Each filter lid of our pool robot gets a raised U in a second colour; 40,000 a year. It lies on the lid between two curves. Their spline poles (x, y, z in mm from the robot's centre and the floor, right half, mirrored about x = 0) are:

Outer: (0,140,195.7) (40,138,197.7) (74,131,200.7) (92,121,205.7) (97,90,220.7) (103,46,232.7) (104,0,234.7).
Inner: (0,94,219.7) (25,92,219.7) (45,89,220.7) (55,86,221.7) (56,66,228.7) (59,41,233.7) (60,0,234.7).

The lid has 3.3 mm upright holes at (0,124) and (±79,70). The neighbouring spine ends at y 43.8. Air bubbles out through the seam there, so keep it at least 1.5 mm wide. The U lives in chlorinated water and sun and carries no load beyond handling.

The U is a moulding in UV-stabilised ABS, since plain ABS fades and turns brittle in the sun. It is hollow underneath, with walls of about 2 mm along its top. A solid ridge of this width would sink as it cools. Round the nose, the inner edge would still be 4.4 mm thick and sink too if the hollow started 7 mm in from it. So the hollow starts about 3 mm in from both edges, which leaves 2.6 mm there. Two creases run along its top and stand roughly 8 mm above the lid at the nose. Their insides are rounded to 2 mm.

Along both edges a low upright land, 1.2 mm high, meets the lid. It gives the mould a clean place to part, half way up, and leaves 0.1 mm under it for adhesive. Three 2.95 mm pegs drop into the lid's holes and locate the U while the bond sets.

Ends at y 45.2 would leave a 1.4 mm seam to the spine. That is 0.1 mm too narrow for the air. So the ends stop at y 45.8, for a seam of 2.0 mm. The pegs' play in their holes can bring the U almost 0.2 mm nearer the spine, which leaves 1.8 mm, and so 0.3 mm for the tolerances of the mouldings.

CAD program (CadQuery, mm):

```python
"""Lid trim."""

import math
import cadquery as cq

BOTH = (-1, 1)
SEAM, CEMENT = 0.8, 0.1
RIDGE_FOOT = [(0, 140, 197), (40, 138, 199), (74, 131, 202), (92, 121, 207), (97, 90, 222), (103, 46, 234), (104, 0, 236)]
RIDGE_OUTER = [(0, 135, 207), (38, 133, 208), (69, 126, 211), (84, 117, 215), (88, 88, 228), (93, 46, 239), (94, 0, 241)]
RIDGE_INNER = [(0, 110, 221), (28, 108, 222), (52, 103, 223), (64, 98, 225), (68, 73, 232), (71, 42, 239), (72, 0, 240)]
PANEL = [(0, 94, 221), (25, 92, 221), (45, 89, 222), (55, 86, 223), (56, 66, 230), (59, 41, 235), (60, 0, 236)]
SPINE_Y = 44
TRIM_LAND, TRIM_PEGS = 1.3, [(0, 124, 200), (-79, 70, 220.5), (79, 70, 220.5)]
PEG_LENGTHS = (12, 10.8, 10.8)  # the pegs end within the wall
TRIM_SETBACK = 1.4  # sets the U's ends back, to widen the seam to the spine through which air bubbles out


def slope(angle):
    return math.tan(math.radians(angle))


def between(a, b, share):
    """The poles that lie a share of the way from one crease to another."""
    return [cq.Vector(p) + (cq.Vector(q) - cq.Vector(p)) * share for p, q in zip(a, b)]


def raised(crease, rise):
    return [cq.Vector(p) + cq.Vector(0, 0, rise) for p in crease]


def normals(lower, upper):
    """Outward normals of the band between two creases, pole by pole."""
    mid = between(lower, upper, 0.5)
    ways = [cq.Vector(1, 0, 0), *(b - a for a, b in zip(mid, mid[2:])), cq.Vector(0, -1, 0)]
    return [(cq.Vector(q) - cq.Vector(p)).cross(way).normalized() for p, q, way in zip(lower, upper, ways)]


def sunk(creases, depth):
    """The inner creases of the surface that lies depth under the given ones, mitred."""
    bands = [normals(a, b) for a, b in zip(creases, creases[1:])]
    return [
        [cq.Vector(p) - (m + n) * (depth / (1 + m.dot(n))) for p, m, n in zip(crease, below, above)]
        for crease, below, above in zip(creases[1:], bands, bands[1:])
    ]


def spline(poles):
    """A uniform cubic B-spline, drawn through its knots."""
    knots = [(a + b * 4 + c) * (1 / 6) for a, b, c in zip(poles, poles[1:], poles[2:])]
    tangents = [(poles[2] - poles[0]) * 0.5, (poles[-1] - poles[-3]) * 0.5]
    return cq.Edge.makeSpline(knots, tangents=tangents, parameters=[float(k) for k in range(len(knots))], scale=False)


def crease_halves(quarter):
    """The left and the right half of a crease that is symmetric both ways."""
    q = [cq.Vector(p) for p in quarter]
    poles = [cq.Vector(-q[1].x, q[1].y, q[1].z), *q]
    poles += [cq.Vector(p.x, -p.y, p.z) for p in poles[-2::-1]]
    return [spline([cq.Vector(s * p.x, p.y, p.z) for p in poles]) for s in BOTH]


def skin(creases):
    """A solid ruled from crease to crease, closed on itself as a ring."""
    lines = [crease_halves(c) for c in creases]
    pairs = zip(lines, lines[1:] + lines[:1])
    faces = [cq.Face.makeRuledSurface(p, q) for a, b in pairs for p, q in zip(a, b)]
    return cq.Solid.makeSolid(cq.Shell.makeShell(faces))


# The creases of the raised U round its section
top = [RIDGE_FOOT, RIDGE_OUTER, RIDGE_INNER, PANEL]
foot, panel = raised(RIDGE_FOOT, CEMENT - TRIM_LAND), raised(PANEL, CEMENT - TRIM_LAND)
hollow = sunk(top, 2)
section = [foot, *top, panel, between(foot, panel, 0.94), *hollow[::-1], between(foot, panel, 0.06)]  # the hollow starts close to both edges, so that they don't sink

aft = cq.Workplane("XY", origin=(0, SPINE_Y + SEAM / 2 + TRIM_SETBACK, 0)).box(500, 300, 400, centered=(True, False, False))
trim = cq.Workplane(obj=skin(section)).intersect(aft)

# inside its two ridges
spots = [cq.Vertex.makeVertex(*half.positionAt(0.25).toTuple()) for crease in hollow for half in crease_halves(crease)]
edges = trim.edges().vals()
trim = trim.newObject([min(edges, key=lambda e: e.distance(spot)) for spot in spots]).fillet(2)

# pegs
for spot, length in zip(TRIM_PEGS, PEG_LENGTHS):
    peg = cq.Solid.makeCone(2.95 / 2, 2.95 / 2 + length * slope(0.5), length, pnt=cq.Vector(*spot))
    trim = trim.union(cq.Workplane(obj=peg))

result = trim
```
